In our ball nut each circuit is a single turn. This part must lift the balls out of the shaft's groove, over its crest and back into the groove one lead earlier, in either direction. There are three per screw, 6,000 a year.

Take the screw axis and the pocket's centre line as datums. The pocket is an 8 mm hole from the nut's 16.5 mm bore to its outside, 14 mm from the axis at the nearest face. The part goes in from the bore. The shaft's crest is 15.6 mm across.

The balls are 2.381 mm and run on a 16 mm circle, right hand, 4 mm lead. The nut's groove, R1.25, passes 2 mm either side of the pocket's centre. On each side, one half carries this circuit and the other is idle. Where each carrying half meets the pocket, the nut has a ground lead-in of R1.4, which carries this part's channel on and runs out into the groove.

The balls arrive unloaded, at up to 0.4 m/s, and push outward only lightly. Grease and oil are always present.

At 6,000 a year a moulding pays, and PA6 is tough enough for unloaded balls. The plug is 7.8 mm across, leaving 0.1 mm a side for adhesive, and its back stops 0.6 mm below the nearest outside face.

A round plug could turn, so two half-round lugs of the balls' own diameter reach 1.2 mm past the pocket's wall into the idle groove. They line the channel up and stop the plug from moving outward; the adhesive stops it from sinking inward. The hollow face, at radius 8.05 mm, clears the crest by 0.25 mm.

The channel is an S of R1.4, 0.21 mm larger in radius than the ball. It lifts the ball's centre by 1.15 mm, to 9.15 mm, so the ball passes 0.16 mm above the crest. The channel is open toward the shaft and its sides flare by 6°, so the mould half that forms it pulls straight out.

The model, in FreeCAD:

```python
"""Deflector. Origin: on the screw's axis. Two half-round lugs sit in the nut's idle groove as balls would, and line the channel up."""

from math import cos, pi, radians, sin

import FreeCAD as App
import Part
from FreeCAD import Vector

LEAD, BALL_CIRCLE_D = 4, 16
BALL_D = 2.381
PLUG_D, PLUG_TOP = 7.8, 13.4  # 0.1 a side for the epoxy; its back lies just below the nut's top
FACE_R, LUG_REACH, LUG_ANGLES = 8.05, 5.2, (10, 50)
CHANNEL_R, CHANNEL_WALL, CHANNEL_FLARE = 1.4, 1.5, 6
CHANNEL_ANGLES = range(-36, 37, 3)  # the channel's sections stand on the balls' path here
RETURN_ANGLE = 20  # half the arc of the S
RISE_ANGLE, RISE = 26, 1.15  # half the arc of the rise over the crest, and its height
PITCH_R = BALL_CIRCLE_D / 2
AXIS = App.Placement(Vector(0, 0, 0), App.Rotation(Vector(0, 0, 1), Vector(0, -1, 0), Vector(1, 0, 0), "ZXY"))


def screw(angle):
    """A move along the helix."""
    return App.Placement(Vector(LEAD * angle / 360, 0, 0), App.Rotation(Vector(1, 0, 0), angle))


def wind(section, start, end):
    """A section in the XZ plane, swept along the helix between two angles."""
    path = Part.makeHelix(LEAD, LEAD * (end - start) / 360, PITCH_R)
    path.Placement = AXIS
    swept = path.makePipeShell([section], True, True)
    swept.Placement = screw(start)
    return swept


def ball_centre(angle):
    """One circuit, with its deflector on top at x = 0: over the crest in an S, then round the groove."""
    swing = sin(pi / 2 * max(-1, min(1, angle / RETURN_ANGLE)))
    radius = PITCH_R + RISE * cos(pi / 2 * min(1, abs(angle) / RISE_ANGLE)) ** 2
    return Vector(LEAD * (angle / 360 - swing / 2), -radius * sin(radians(angle)), radius * cos(radians(angle)))


def return_channel():
    """A U-section along the S, open toward the shaft."""
    flare = radians(CHANNEL_FLARE)
    roof_x, roof_y = CHANNEL_R * cos(flare), CHANNEL_R * sin(flare)
    foot_x, foot_y = roof_x + CHANNEL_WALL * sin(flare), roof_y - CHANNEL_WALL * cos(flare)
    right, left = Vector(roof_x, roof_y, 0), Vector(-roof_x, roof_y, 0)
    roof = Part.Arc(right, Vector(0, CHANNEL_R, 0), left).toShape()
    walls = Part.makePolygon([left, Vector(-foot_x, foot_y, 0), Vector(foot_x, foot_y, 0), right])
    section = Part.Wire([roof, walls])

    up = Vector(0, 0, 1)
    sections = []
    for angle in CHANNEL_ANGLES:
        way = ball_centre(angle + 1) - ball_centre(angle - 1)
        station = section.copy()
        station.Placement = App.Placement(ball_centre(angle), App.Rotation(up.cross(way), up, way, "ZXY"))
        sections.append(station)
    return Part.makeLoft(sections, True, False, False, 8)


lug = Part.Wire(Part.makeCircle(BALL_D / 2, Vector(LEAD / 2, 0, PITCH_R), Vector(0, -1, 0)))
half_round = wind(lug, *LUG_ANGLES)

lugs = half_round.fuse(half_round.rotated(Vector(0, 0, 0), Vector(0, 0, 1), 180))
lugs = lugs.common(Part.makeCylinder(LUG_REACH, PLUG_TOP))
plug = Part.makeCylinder(PLUG_D / 2, PLUG_TOP)
shaft = Part.makeCylinder(FACE_R, 3 * LUG_REACH, Vector(1.5 * LUG_REACH, 0, 0), Vector(-1, 0, 0))

deflector = lugs.fuse(plug).cut(shaft).cut(return_channel()).removeSplitter()

result = deflector
Part.show(result)
```
